Over the middle of a gripper's two jaws lies a plate that shields them and holds their closing stop. In mm from the gripper's centre, x runs across, y along the jaw travel, and z up from the body's top face.

- It rests on two spacers at x ±10.3, whose tops are at z 0.2, and is held by M3 countersunk screws.
- A hardened pin, 2.5 x 5, stands upright at the centre. The jaws close on it from both sides with up to 199 N each. Their tops are at z −0.2, and the pin must reach to about z −2.3.
- The pin can be replaced.
- Fingers begin at y ±10.2 when closed.
- Adjusting screws with 5.6 mm heads at x −10.3, y ±13 stay within reach.
- 1,500 a year.

The pin has to stay firm in a short hole, so the plate is steel, C45 milled from flat bar and phosphated against rust. It is 3 mm thick.

The pin is pressed in from below, into a hole 2.48 mm wide and 2.5 mm deep. A 2 mm hole carries on to the top. Its rim stops the pin at the right depth, and a punch through it drives a worn pin out. Half of the pin's length then stands below the plate, where the jaws meet it. Their forces oppose each other and cancel in the pin.

At 16 mm wide, the plate ends at y ±8, which leaves 2.2 mm to the closed fingers and keeps the adjusting screws open. Its length of 28.6 mm carries it past both fixing screws, whose heads lie 0.4 mm below the surface. The corners are clipped and the upper edges chamfered.

CAD program (build123d, mm):

```python
"""Top plate. z runs up from its underside, which lies 0.2 above the body's top face."""

from build123d import *

SIDES = (-1, 1)
DOWN = (Align.CENTER, Align.CENTER, Align.MAX)
LEAD = 0.3  # lead-in chamfers and broken edges
SCREW_X = 10.3  # adjusting screws and plate screws
CENTRE_PIN_D = 2.5
PLATE_L, PLATE_W, PLATE_T = 28.6, 16, 3
PLATE_FLANK, PLATE_TIP = 20.6, 3.4  # what the clipped corners leave of its sides and ends
PLATE_CHAMFER, PLATE_SUNK = 0.6, 0.4
CENTRE_HOLE, CENTRE_PIN_SUNK = 2, 0.5  # the centre pin is pressed in from below, up to the rim of this hole
CENTRE_PRESS = CENTRE_PIN_D - 0.02
HEADS = {2.5: (4.7, 1.5, 2.7, 2.7, 5), 3: (5.6, 1.65, 3, 3.2, 6)}
PLATE_M = 3
PLATE_SPOTS = [(side * SCREW_X, 0) for side in SIDES]


def facing(normal, points):
    """Places on a face that looks along normal."""
    return Locations(*[Plane(origin=point, z_dir=normal).location for point in points])


def hole(d, depth, lead=0.0):
    """A hole at each current place, with a 45 degree lead-in."""
    Cylinder(d / 2, depth, align=DOWN, mode=Mode.SUBTRACT)
    if lead:
        Cone(d / 2, d / 2 + lead, lead, align=DOWN, mode=Mode.SUBTRACT)


def countersunk_hole(m, depth, sunk=0.0):
    """Clearance hole and seat for a countersunk screw whose head lies sunk below the face."""
    _, head_h, _, clearance, seat_d = HEADS[m]
    rim = sunk + head_h - (seat_d - m) / 2
    hole(clearance, depth)
    hole(seat_d, rim)
    with Locations((0, 0, -rim)):
        Cone(clearance / 2, seat_d / 2, (seat_d - clearance) / 2, align=DOWN, mode=Mode.SUBTRACT)


def plate_outline():
    with BuildSketch() as outline:
        Polygon((0, 0), (PLATE_L / 2, 0), (PLATE_L / 2, PLATE_TIP / 2), (PLATE_FLANK / 2, PLATE_W / 2), (0, PLATE_W / 2), align=None)
        mirror(about=Plane.YZ)
        mirror(about=Plane.XZ)
    return outline.sketch


with BuildPart() as plate:
    extrude(plate_outline(), amount=PLATE_T, dir=(0, 0, 1))
    chamfer(plate.edges().group_by(Axis.Z)[-1], PLATE_CHAMFER)
    with Locations(*[(x, y, PLATE_T) for x, y in PLATE_SPOTS]):
        countersunk_hole(PLATE_M, PLATE_T, PLATE_SUNK)
    with facing((0, 0, -1), [(0, 0, 0)]):
        hole(CENTRE_PRESS, PLATE_T - CENTRE_PIN_SUNK, LEAD)
    with Locations((0, 0, PLATE_T)):
        hole(CENTRE_HOLE, PLATE_T, LEAD / 2)

result = plate.part
```
